The part carries 10 kN, pushing and pulling, from a piston inside an electric cylinder to the end piece outside. Positions are from its rear end.

- Piston: a shoulder at 0 round a 40 mm bore, a 44 mm pilot bore 3 mm long, then an M48 × 1.5 internal thread that ends at 17 mm.
- End piece: its collar seats at 211 mm. Behind the collar it has a 40.96 mm spigot, 7 mm long with an O-ring, an M40 × 1.5 thread to 22 mm, and a 30 mm tail to 35 mm.
- A 25 mm screw turns inside, with a 37.6 mm guide disc on its tip that comes as far as 167 mm.
- A bronze bush and lip seals for a 48 mm rod run on the outside, from 26 mm forward.
- Inside there is oil; outside, coolant and chips.

The screw inside rules out a solid rod. Honed C45 tube already has the 38 mm bore that the guide disc needs. It is turned, threaded, ground to 48 mm and hard chromed 20 µm thick for the bush and seals.

At the rear a 43.96 mm pilot, 3.5 mm long, centres the rod in the piston. This is the smallest full section: 384 mm², or 26 MPa at 10 kN. Its end face touches the shoulder over 190 mm², at 53 MPa. The M48 × 1.5 thread ends at 19.5 mm, 6.5 mm before the track of the bush.

At the front a 41 mm seat, 8 mm deep, takes the spigot and its O-ring, with a 0.5 mm chamfer to lead the ring in. The M40 × 1.5 thread lies behind it. Its relief starts at 186 mm, 19 mm beyond the guide disc's reach, so the disc always runs on plain bore.

The model, in CadQuery:

```python
"""Piston rod."""

import cadquery as cq

RESERVE = 3
RELIEF_W, RELIEF_OVER = 3.15, 0.6  # thread reliefs
EDGE, LEAD_IN = 0.5, 1  # chamfers
SLIP = 0.04
CARRIER_L = 49
REAR_BUFFER, REAR_BUFFER_SEAT = (48, 31, 13), 2
REAR_BUFFER_AT = CARRIER_L - REAR_BUFFER_SEAT
NUT_AT = REAR_BUFFER_AT + REAR_BUFFER[2] + RESERVE
NUT_FLANGE_T = 10
PISTON_AT = NUT_AT + NUT_FLANGE_T
ROD_D, ROD_END_AT = 48, 323
ROD_BORE = 38
ROD_SEAT = 39
ROD_PILOT_D = 44
ROD_PILOT_L = 3.5
ROD_AT = PISTON_AT + ROD_SEAT
ROD_L = ROD_END_AT - ROD_AT
PLUG_M = 40
PLUG_PILOT_D = 41
PLUG_PILOT_L = 7
PLUG_THREAD_END = 22

relief_z = ROD_L - PLUG_THREAD_END - RELIEF_W
relief = (
    cq.Workplane("XY", origin=(0, 0, relief_z))
    .circle((PLUG_M + RELIEF_OVER) / 2)
    .extrude(RELIEF_W)
)
rod = (
    cq.Workplane("XY")
    .circle((ROD_PILOT_D - SLIP) / 2)
    .extrude(ROD_PILOT_L)
    .faces(">Z")
    .workplane()
    .circle(ROD_D / 2)
    .extrude(ROD_L - ROD_PILOT_L)
    .edges("%CIRCLE")
    .edges(cq.selectors.RadiusNthSelector(-1))
    .chamfer(LEAD_IN)
    .faces(">Z")
    .workplane()
    .hole(ROD_BORE)
    .faces(">Z")
    .workplane()
    .hole(PLUG_M, ROD_L - relief_z)
    .cut(relief)
    .faces(">Z")
    .workplane()
    .hole(PLUG_PILOT_D, PLUG_PILOT_L + LEAD_IN)
    .faces("<Z")
    .edges()
    .chamfer(EDGE)
    .faces(">Z")
    .edges(cq.selectors.RadiusNthSelector(0))
    .chamfer(EDGE)
)

result = rod
```
